A cleaning robot's brush roller takes its torque through this end piece and must lift out of its drive by hand. The roller's ABS core is 22 mm in diameter with a 15 mm bore and four grooves for bristles and blades, cut down to a radius of 9.2 mm and open at the end face; measured from that face, a gear with a 5.5 mm square socket, 8 mm deep, begins at 4.5 mm, and a felt ring 1 mm thick with a 12.5 mm bore must fit between. The peak torque is 0.15 N·m at up to 1,100 rpm, among hair and damp dust, for 100,000 robots a year with one each.

ABS matches the core, so the two can be cemented without a screw or pin. The plug is 14.94 mm in diameter and 9 mm long. At 0.15 N·m its joint carries about 20 N over 420 mm², or 0.05 MPa.

A flange 24 mm across and 2.5 mm thick covers the grooves' open ends, so the bristle rows and blades cannot creep out. Its outer face carries the felt ring and leaves 1 mm between felt and gear.

The drive is a 5.2 mm square, 7.5 mm long. It enters the socket by 5.5 mm with 0.3 mm of play, enough to slide out by hand. Torsion gives about 150 / (0.208 × 5.2³) = 5 MPa. The corners are rounded by 0.6 mm.

The plug is a ring, and a 2.4 mm hole runs up inside the square. This keeps thick sections out of the moulding, which would otherwise sink and spoil the square's faces.

CAD program (CadQuery, mm):

```python
"""Roller drive end."""

import math

import cadquery as cq

DRAFT = 0.5
CORE_D = 22
CORE_BORE = 15
CAP_T = 2.5
DRIVE_SQUARE = 5.2


def roller_plug():
    """The flange, and the plug that is cemented into the core."""
    flange = cq.Workplane("XY").circle((CORE_D + 2) / 2).extrude(CAP_T)

    length = 9
    outer = (CORE_BORE - 0.06) / 2
    inner = (CORE_BORE - 3.6) / 2
    narrowing = length * math.tan(math.radians(DRAFT))
    plug = (
        cq.Workplane("XZ")
        .polyline(
            [
                (inner, 0),
                (outer, 0),
                (outer - narrowing, -length),
                (inner + narrowing, -length),
            ]
        )
        .close()
        .revolve(360, (0, 0, 0), (0, 1, 0))
    )
    return flange.union(plug)


drive = (
    cq.Workplane("XY", origin=(0, 0, CAP_T))
    .placeSketch(cq.Sketch().rect(DRIVE_SQUARE, DRIVE_SQUARE).vertices().fillet(0.6))
    .extrude(7.5, taper=DRAFT)
)
pocket = cq.Workplane("XY").circle(2.4 / 2).extrude(CAP_T + 5.5, taper=DRAFT)

end = roller_plug().union(drive).cut(pocket)

result = end
```
